Please design the fixed tube that leads a cable harness up through the turning joint of a robot's turret and keeps the gear grease away from it.

Heights count up from the lower face of the reducer's fixed carrier, where the tube is held.
- The carrier has a 62 mm bore from 0 to 51, and in its lower face four M6 threads, 12 deep, on an 84 circle. Below its face a space of 116 diameter is free.
- From 51 to 141, parts with a 64 mm bore spin round the tube at up to 1,000 rpm.
- A lip seal for a 60 mm shaft sits in the turret from 146 to 154 and turns round the tube at up to 30 rpm.
- A cast bar, to which the harness is tied, stands upright over the tube's rim and turns with the turret. Its lower end is at 162.
- The harness is 48 across and twists by half a turn each way.

The carrier joint must hold grease too. Quantity: 60 a year.

The seal fixes the outside at 60 and the harness asks for more than 48 inside. A 52 bore leaves a 4 mm wall and 2 mm round the harness. The spinning parts clear the tube by 2 mm all round.

I turn it from C45 in one piece with its flange, and grind it where the seal runs. The lip moves at only about 0.1 m/s there, so unhardened steel will do.

The flange is 100 across and 6 thick. It lies against the carrier from below with four M6 screws on an 84 circle. Above it a spigot 6 long centres the tube in the 62 bore. Its groove is 58 in diameter, so a 2.5 mm O-ring is squeezed by 20%.

The top ends at 158: 4 mm above the seal, and 4 mm under the bar. A chamfer of 0.8 in the bore takes the sharp edge off beside the cables.

Outside, the end tapers from 60 to 56 over the last 4 mm, which stays clear of the seal. The lip faces down toward the grease, so the rising tube could fold or cut it. A chamfer of 0.8 would narrow the end only to 58.4, where a 60 mm shaft needs about 56. I polish the taper and both its edges, so that no burr meets the lip.

The model, in CadQuery:

```python
"""Turret cable tube, flange down. The carrier's lower face, from which the brief counts heights, lies at z = 154 here."""

import cadquery as cq

CLEARANCE = {3: 3.6, 4: 4.5, 5: 5.5, 6: 6.6, 8: 9, 10: 11, 12: 13.5, 16: 17.5, 20: 22}
SLIP = 0.04  # play of a spigot


def spun(points):
    """Revolves a section of (radius, height) about the plane's normal."""
    return cq.Workplane("XZ").polyline(points).close().revolve(360, (0, 0, 0), (0, 1, 0))


def spigot_groove(d, low, high):
    """For an O-ring, in the middle of a spigot."""
    return d - 4, (low + high) / 2 - 1.7, (low + high) / 2 + 1.7


TUBE_1_TOP = 312
TUBE_1_GROOVE = spigot_groove(62, 154, 160)
edge = 0.8
spigot = (62 - SLIP) / 2

piece = spun([
    (26 + edge, 148),
    (50 - edge, 148),
    (50, 148 + edge),
    (50, 154 - edge),
    (50 - edge, 154),
    (spigot, 154),
    (spigot, 160),
    (30, 160),
    (30, TUBE_1_TOP),
    (26 + edge, TUBE_1_TOP),
    (26, TUBE_1_TOP - edge),
    (26, 148 + edge),
])

# the taper that leads the tube into the seal, from 60 to 56 over the last 4; polished, with no burrs
piece = piece.cut(spun([(27.5, TUBE_1_TOP + 1), (31, TUBE_1_TOP - 6), (31, TUBE_1_TOP + 1)]))

d, low, high = TUBE_1_GROOVE
piece = piece.cut(spun([(d / 2, low), (d, low), (d, high), (d / 2, high)]))

holes = (
    cq.Workplane("XY", origin=(0, 0, 148))
    .polarArray(84 / 2, 45, 360, 4)
    .circle(CLEARANCE[6] / 2)
    .extrude(6)
)

result = piece.cut(holes)
```
